In a drone's battery a circuit board, 1.6 mm thick, stands upright in front of two 21.7 mm cells that lie across the pack, and a power socket is soldered into it. Measured from the board's rear face at the pack's middle, the cells' axes lie 12 mm behind, 11.4 mm above and below; the socket's two joints, 4.2 mm across, stand 0.9 mm proud of the face, 3.6 mm to either side and 19.4 mm up. This part must keep the joints off the cells and pass the push of plugging in from board to cells. The board reaches from x -14 to 40.3, and from 17.3 mm below the middle to 23.4 mm above; it has 2.2 mm holes at x -10 and 24, 13.5 mm below the middle, a cell holder begins at x 29.1, and 150 are needed a year.

The board and the upper cell leave a wedge-shaped space just behind the socket. The carrier fills it: above the cell's axis it is up to 5 mm thick and hollowed to the cell's round, with 0.03 mm to spare. The push so spreads over the can and does not bend the board. Lower down it thins to a wall of 1.1 to 1.2 mm, which insulates the board from both cells.

Two pockets, 6 mm across and 1.4 mm deep, cover the joints, which stand 0.9 mm proud. At least 0.8 mm of nylon stays between them and the cell.

Two 2 mm pegs pass through the board and place it before bonding. The part ends at x 28.9, just clear of the cell holder. PA12 insulates, and printing gives the round hollows, pockets and pegs without a tool.

CAD program (CadQuery, mm):

```python
"""Socket carrier. A wall between the fuse board and the first two cells, on which it sits: it covers the socket's joints and takes the push of the plug.
The origin is the aircraft's: the board's rear face lies at y = -54.9, the pack's middle at x = 0 and z = 94.1, and the cells toward +y."""

import cadquery as cq

WALL = 1.2
CELL_D = 21.7
CELL_L = 70.2
CELL_PITCH = 22.8
PACK_AT = (14.1, 94.1)
HOLDER_T = 6
HOLDER_SIZE = (137.6, 46.7)
PACK_FRONT = PACK_AT[0] - HOLDER_SIZE[0] / 2
FUSE_BOARD = [(-14, -17.3), (40.3, -17.3), (40.3, 10.5), (35.5, 18), (35.5, 23.4), (-14, 23.4)]
FUSE_BOARD_Y = PACK_FRONT - 0.2
CARRIER_PEG = 2
CARRIER_PEGS = [(-10, -13.5), (24, -13.5)]
XT60_PITCH = 7.2
PLUG_Z = 113.5
BOARD_T = 1.6


def facing(y):
    """The plane across the aircraft at y: its x is x, its y is z, and it extrudes toward the nose."""
    return cq.Workplane("XZ", origin=(0, y, 0))


CELLS = [((k - 2.5) * CELL_PITCH, row * CELL_PITCH / 2) for row in (1, -1) for k in range(6)]
FUSE_PLANE = facing(FUSE_BOARD_Y).center(0, PACK_AT[1])
CUP_HOLES = [(way * XT60_PITCH / 2, PLUG_Z - PACK_AT[1]) for way in (-1, 1)]  # minus, plus

(right, low), high, left = FUSE_BOARD[0], FUSE_BOARD[-1][1], CELL_L / 2 - HOLDER_T - 0.2
cells = (
    cq.Workplane("YZ", origin=(right, *PACK_AT))
    .pushPoints([CELLS[k] for k in (0, 6)])
    .circle(CELL_D / 2 + 0.03)
    .extrude(left - right)
)
carrier = (
    cq.Workplane("YZ", origin=(right, FUSE_BOARD_Y, PACK_AT[1]))
    .polyline([(0, low), (WALL, low), (WALL, CELL_PITCH / 2), (5, CELL_PITCH / 2), (5, high), (0, high)])
    .close()
    .extrude(left - right)
    .cut(cells)
    .copyWorkplane(FUSE_PLANE)
    .pushPoints(CARRIER_PEGS)
    .circle(CARRIER_PEG / 2)
    .extrude(BOARD_T + 0.4)
    .copyWorkplane(FUSE_PLANE)
    .pushPoints(CUP_HOLES)
    .circle(6 / 2)
    .cutBlind(-1.4)
)

result = carrier
```
